This is the front tube of a water cannon, for 40 L/s and up to 1.2 MPa. Measure forward from the barrel's end face. The barrel is 85 across up to a shoulder at -33, and has an M80 x 2 male thread from -29 to -18, then a 74.7 nose with an O-ring at -6. A ribbed disc, 74.7 across and 16 thick, lies on the end face and must be clamped there. A baffle's cone starts 20 across at 185 and reaches 76 at 204.5; the ring gap between it and the outlet's lip must be 6.4. Outside, a sleeve bored 100 and 165 long slides 30 forward from its rest, where its rear end is at 47. An actuator alongside leaves a radius of 58. Gloved hands screw the part on. We need 60 a year.

Everything here is round, so the body is turned from hollow 6061 bar and anodised. The aluminium keeps the muzzle light, and the oxide gives the sleeve a harder surface to slide on.

A step from 75 to 70 bore at 16 clamps the disc against the barrel as the body is screwed on. The body's rear face is at -32, 1 mm clear of the barrel's shoulder, so that only the disc stops it. With no gap there, ordinary tolerances could stop the body at the shoulder and leave the disc loose: to ISO 2768-m, the barrel's 33, the disc's 16 and the body's 48 may be out by 0.3 + 0.2 + 0.3 = 0.8 mm together. The lip at 195 with a 70 bore and a 0.5 chamfer gives the 6.4 gap.

The sleeve runs on lands of 99.75. Between them the body is waisted to 82 over 65 mm, which saves 0.45 kg and still leaves a 6 mm wall: 1.2 × 35 / 6 = 7 MPa. A groove near the lip holds an O-ring that wipes the sleeve.

The rear is 110 across, 3 clear of the actuator, and its front shoulder lies just behind the resting sleeve. Twelve milled flutes, 3 deep, give gloves a grip.

The model, in OpenSCAD:

```openscad
// Nozzle body. +Z points forward; the barrel's end face is at z = 228.

$fn = 180;

PIPE_D = 75;
SEAL_GROOVE_W = 4;
BARREL_END = 228;
NOZZLE_START = 196;  // 1 clear of the barrel's shoulder, so that only the disc stops the body
NOZZLE_END = 423;
NOZZLE_THREAD = 80;
NOZZLE_D = 100;
NOZZLE_BORE = 70;
// the grip by which the nozzle is screwed on
FLUTES = 12;
FLUTE_D = 18;
FLUTE_DEPTH = 3;
FLUTE_L = 26;
NOZZLE_WAIST = [320, 65];  // start and length
SLEEVE_START = 275;
SPIDER_T = 16;
WIPER_Z = 402;
COLLAR_D = 110;
eps = 0.01;

NOZZLE_THREAD_END = NOZZLE_START + 16;
STEM_START = BARREL_END + SPIDER_T;

land = NOZZLE_D - 0.25;
skirt = SLEEVE_START - 1;
relief = NOZZLE_THREAD_END + 4;

// The point at a distance from one point towards another.
function toward(from, to, distance) = from + (to - from) / norm(to - from) * distance;

// The section of a round piece about Z, from [diameter, z]; a corner's third number is its chamfer.
module half_section(corners) {
    n = len(corners);
    plain = [for (c = corners) [c[0] / 2, c[1]]];
    polygon([
        for (k = [0 : n - 1])
            each len(corners[k]) > 2
                ? [for (side = [plain[(k + n - 1) % n], plain[(k + 1) % n]])
                      toward(plain[k], side, corners[k][2])]
                : [plain[k]]
    ]);
}

// Four corners of a half section, for a groove in a face of diameter d.
function groove(d, root, start, width) =
    [[d, start], [root, start], [root, start + width], [d, start + width]];

module flutes() {
    for (k = [0 : FLUTES - 1])
        rotate([0, 0, k * 360 / FLUTES])
            translate([(COLLAR_D + FLUTE_D) / 2 - FLUTE_DEPTH, 0, NOZZLE_START - eps])
                cylinder(d = FLUTE_D, h = FLUTE_L + eps);
}

difference() {
    rotate_extrude()
        half_section([
            [NOZZLE_THREAD, NOZZLE_START],
            [COLLAR_D, NOZZLE_START, 2],
            [COLLAR_D, skirt, 1],
            [land, skirt],
            each groove(land, 82, NOZZLE_WAIST[0], NOZZLE_WAIST[1]),
            each groove(land, 95.2, WIPER_Z - 2, SEAL_GROOVE_W),
            [land, NOZZLE_END, 2],
            [NOZZLE_BORE, NOZZLE_END, 0.5],
            [NOZZLE_BORE, STEM_START],
            [PIPE_D, STEM_START],
            [PIPE_D, relief, 1],
            [81, relief],
            [81, NOZZLE_THREAD_END],
            [NOZZLE_THREAD, NOZZLE_THREAD_END]
        ]);
    flutes();
}
```
